Above a 6 mm floor plate, a motor deck stands on four round pillars and holds the upper bearing of a swinging arm. When the arm snags, this bearing pushes sideways with 14 kN, about 130 mm above the floor. Two walls like this one, parallel to the push, must keep the pillars from leaning.

- Pillars: 30 mm diameter, 150 mm apart along the wall. The wall stands against their outer sides and is welded to both, and to the floor.
- The deck's underside is 90 mm above the floor and must stay free.
- Two crossing walls have their inner faces 180 mm apart, centred on this one.
- The floor's edges are folded up 80 mm high, 24.5 mm outside each wall and parallel to it. With the machine's hood off, this gap is open at the top. Its water leaves under the crossing walls' clipped corners.
- The lower bearing's grease nipple points at the wall's middle, 30 mm above the floor. A grease gun must reach it.
- Rain must drain from inside.
- 20 a year, both walls alike.

Each wall takes half the push, 7 kN, in its own plane. There a flat plate is very stiff, so I use 6 mm mild steel, the floor's thickness, cut by laser.

It is 179 mm long, which leaves 0.5 mm to each crossing wall, and 80 mm high, 10 mm below the deck. It covers both pillars' outer sides, so the welds run up their length.

A 44 mm hole lets the lower bearing be greased. Through a hole alone, a grease gun can't reach the nipple: the floor's folded edge stands 24.5 mm outside the wall, and a gun's straight coupler and hose can't turn in that gap. So I ask the designer of the bearing's mounting for a 6 x 1 mm steel pipe in the nipple's place. It runs out through the hole, bends up with a radius of 18 mm, midway in the gap, and carries the nipple at the top, 80 mm above the floor. A coupler 16 mm thick comes down on it from above, with 4 mm to spare on each side.

The hole is centred 49 mm above the floor, so that its lower edge, at 27 mm, lies right under the pipe and carries it. Held by the bearing alone, the pipe would overhang 75 mm, and a push of 100 N from the gun would bend it with 7.5 N m, or about 440 MPa. From the hole's edge it overhangs 18 mm, which gives about 110 MPa. The hole is wide enough to thread the bent pipe in from the gap, before the deck goes on. Through the hole 135 x 6 mm of steel remains, and 7 kN gives about 9 MPa in shear. Bending at the floor is 7 kN x 130 mm = 910 N m, or about 28 MPa. The hole therefore costs nothing that matters.

A half-round notch of 6 mm radius in the bottom edge drains water at floor level.

CAD program (CadQuery, mm):

```python
"""Side wall, drawn lying flat: Y is the height above the floor. The lower bearing is greased through it, by a pipe, and water drains under it."""

import cadquery as cq

CARRIAGE_Z = 2230
CARRIAGE_TOP = 2310
PILLAR_D = 30
PILLAR_PITCH = (150, 190)
WALL_T = 6
WALL_H = CARRIAGE_TOP - CARRIAGE_Z
WALL_HOLE = 44
GREASE_PIPE_D, GREASE_PIPE_Z = 6, 30  # the pipe lies on the hole's lower edge, which takes the grease gun's push


wall = (
    cq.Workplane("XY")
    .box(PILLAR_PITCH[0] + PILLAR_D - 1, WALL_H, WALL_T, centered=(True, False, True))
    .cut(
        cq.Workplane("XY")
        .center(0, GREASE_PIPE_Z - GREASE_PIPE_D / 2 + WALL_HOLE / 2)
        .circle(WALL_HOLE / 2)
        .extrude(WALL_T, both=True)
    )
    .cut(cq.Workplane("XY").circle(WALL_T).extrude(WALL_T, both=True))
)

result = wall
```
